Two of these go into each robot, 4,000 a year. The part carries a track sprocket on a gearmotor's shaft. All distances run outward from the motor's mounting face.

The shaft is 4 mm in diameter and ends at 12. From 4 to 12 it has a flat, 1.5 from the axis. The motor's boss ends at 2.5. Two domed screw heads, 5.6 across at the base, sit 8.5 either side of the axis, between 2 and 4.4; above 3.1 they narrow.

The sprocket is two toothed discs, each 2 thick. The inner one lies from 20.5 to 22.5 and must be driven without slip; its centre hole will be cut to suit you. The outer one has its inner face at 40.5 and is clamped by an M5 x 10 screw on the axis. Three spacers between the discs leave a radius of 9.5 free.

Stall torque is 0.59 N m, with 25.5 N of track pull at 31.5. The sprocket's position along the shaft must need no measuring.

A round part with two axial holes suits a lathe; aluminium 6061-T6 cuts cleanly and takes threads. The coupling is 37.5 mm long. Its 4 mm bore is 9 mm deep with a flat floor that stops on the shaft's end. Pushed home, it starts at 3 mm, just off the boss, and ends at 40.5, where the outer disc seats.

An M4 x 5 set screw bears on the shaft's flat. From 1.5 mm off the axis it reaches 6.5 mm, so with a 13 mm diameter it ends flush. A 2 mm chamfer on the nose clears the motor's screw heads.

The inner disc is driven by a milled flat, 5 mm from the axis and 20.5 mm long from the outer end. It begins 0.5 mm before the disc, so its shoulder doesn't hold the disc off its place. The outer end has 10 mm of M5 thread, of which the screw uses 8 mm.

CAD program (FreeCAD, mm):

```python
"""Coupling. z runs outward from its inner end, which lies 3 mm out from the motor's mounting face.

HULL_Y, INNER_Y, TRACK_Y, COUPLING_Y and DISC_OUT are distances from the robot's middle; INNER_Y is the mounting face.
"""

import FreeCAD as App
import Part
from FreeCAD import Vector
from math import radians, tan

SHEET = 2
THREAD_PITCH = {2.5: 0.45, 3: 0.5, 4: 0.7, 5: 0.8}
DRILL_POINT = 118
LEAD_IN = 0.3
TRACK_Y = 100.5
DISC_GAP = 18
COUPLING_D, COUPLING_FLAT, COUPLING_FLAT_L, COUPLING_THREAD_L, COUPLING_CHAMFER = 13, 5, 20.5, 10, 0.5
COUPLING_BORE_L, COUPLING_NOSE = 9, 2  # the shaft's end stops on the bore's flat floor; the chamfered nose passes the motor's screws
SET_SCREW_AT = 5
SHAFT_D = 4
SHAFT_L = 12
HULL_Y = 71
INNER_Y = HULL_Y - SHEET
DISC_OUT = TRACK_Y + DISC_GAP / 2
COUPLING_Y = INNER_Y + SHAFT_L - COUPLING_BORE_L  # pushed home
COUPLING_L = DISC_OUT - COUPLING_Y


def turned(*outline):
    """A solid of revolution about z from its half section (radius, z)."""
    points = [Vector(x, 0, z) for x, z in outline]
    face = Part.Face(Part.makePolygon(points + points[:1]))
    return face.revolve(Vector(0, 0, 0), Vector(0, 0, 1), 360)


def drill_tip(d):
    return d / 2 / tan(radians(DRILL_POINT / 2))


def tap_drill(thread):
    return thread - THREAD_PITCH[thread]


def tapped_hole(thread, depth):
    """A blind tapped hole going down from z = 0, with its countersink; it is drilled three pitches deeper."""
    r, core, floor = thread / 2, tap_drill(thread) / 2, depth + 3 * THREAD_PITCH[thread]
    return turned((0, 0), (r + 0.2, 0), (r, -0.2), (r, -depth), (core, -depth), (core, -floor), (0, -floor - drill_tip(2 * core)))


r, bore = COUPLING_D / 2, SHAFT_D / 2
blank = turned((0, COUPLING_BORE_L), (bore, COUPLING_BORE_L), (bore, LEAD_IN), (bore + LEAD_IN, 0),
               (r - COUPLING_NOSE, 0), (r, COUPLING_NOSE), (r, COUPLING_L - COUPLING_CHAMFER), (r - COUPLING_CHAMFER, COUPLING_L), (0, COUPLING_L))
hole = tapped_hole(5, COUPLING_THREAD_L)
coupling = blank.cut(hole.translated(Vector(0, 0, COUPLING_L)))

flat = Part.makeBox(COUPLING_D, COUPLING_D, COUPLING_FLAT_L,
                    Vector(COUPLING_FLAT, -COUPLING_D / 2, COUPLING_L - COUPLING_FLAT_L))
coupling = coupling.cut(flat)

set_screw = Part.makeCylinder(4 / 2, COUPLING_D)
set_screw.Placement = App.Placement(Vector(0, 0, SET_SCREW_AT),
                                    App.Rotation(Vector(0, 1, 0), Vector(0, 0, 1), Vector(1, 0, 0)))
coupling = coupling.cut(set_screw)

result = coupling
Part.show(result)
```
